Three places in a servo's glass-filled nylon case hold the ends of hardened steel gear pins. The nylon would creep if the pins bore on it directly, so each place gets an insert.

- Pin: 3 mm, ground (h5), dropped in by hand at assembly and able to come out again; no play that can be felt.
- Worst load: 390 N sideways at stall, reversing.
- The nylon should see no more than 25 MPa.
- Each seat is a round blind pocket, 2.8 mm deep with a 0.3 mm lead-in at its mouth, in a boss 12 mm across. At least 1.5 mm of plastic must remain round the insert.
- A hardened gear may rest and turn on the insert's open face, in grease. It must not reach the plastic.
- The insert must not turn or work loose in the nylon.
- One design for all three places: 60,000 a year.

On a 3 mm pin alone, 390 N over the roughly 2.3 mm of full contact would put 57 MPa on the nylon. Widening the contact to 7.6 mm brings that to 22 MPa and leaves 2.2 mm of boss round the insert.

I make it a plain ring, 3 mm long. In a pocket 2.8 mm deep it stands 0.2 mm proud, so a gear rests on metal and not on the case. Brass is a good partner for a hardened gear in grease, and at 60,000 a year its quick cutting matters: the ring is turned, knurled, reamed and parted from bar.

The bore is reamed to 3.01 mm, so the pin slides in with about a hundredth of a millimetre of play. The outside has a straight knurl and presses into the nylon by 0.06 mm; the knurl bites and stops it turning. All edges have 0.2 mm chamfers, alike at both ends, so it can be pressed in either way round.

The part in OpenSCAD (millimetres):

```openscad
// Pin bush.

$fn = 96;

BORE_EDGE = 0.2;
BUSH_BORE = 3.01;
BUSH_D = 7.6;
BUSH_L = 3;

// A tube with all four of its rims chamfered
module tube(d, bore, l, edge) {
    ro = d / 2;
    ri = bore / 2;
    rotate_extrude()
        polygon([
            [ri + edge, 0],
            [ro - edge, 0],
            [ro, edge],
            [ro, l - edge],
            [ro - edge, l],
            [ri + edge, l],
            [ri, l - edge],
            [ri, edge]
        ]);
}

module pin_bush() {
    // Its outside has a straight knurl that bites into the nylon; it is drawn plain
    tube(BUSH_D, BUSH_BORE, BUSH_L, BORE_EDGE);
}

pin_bush();
```
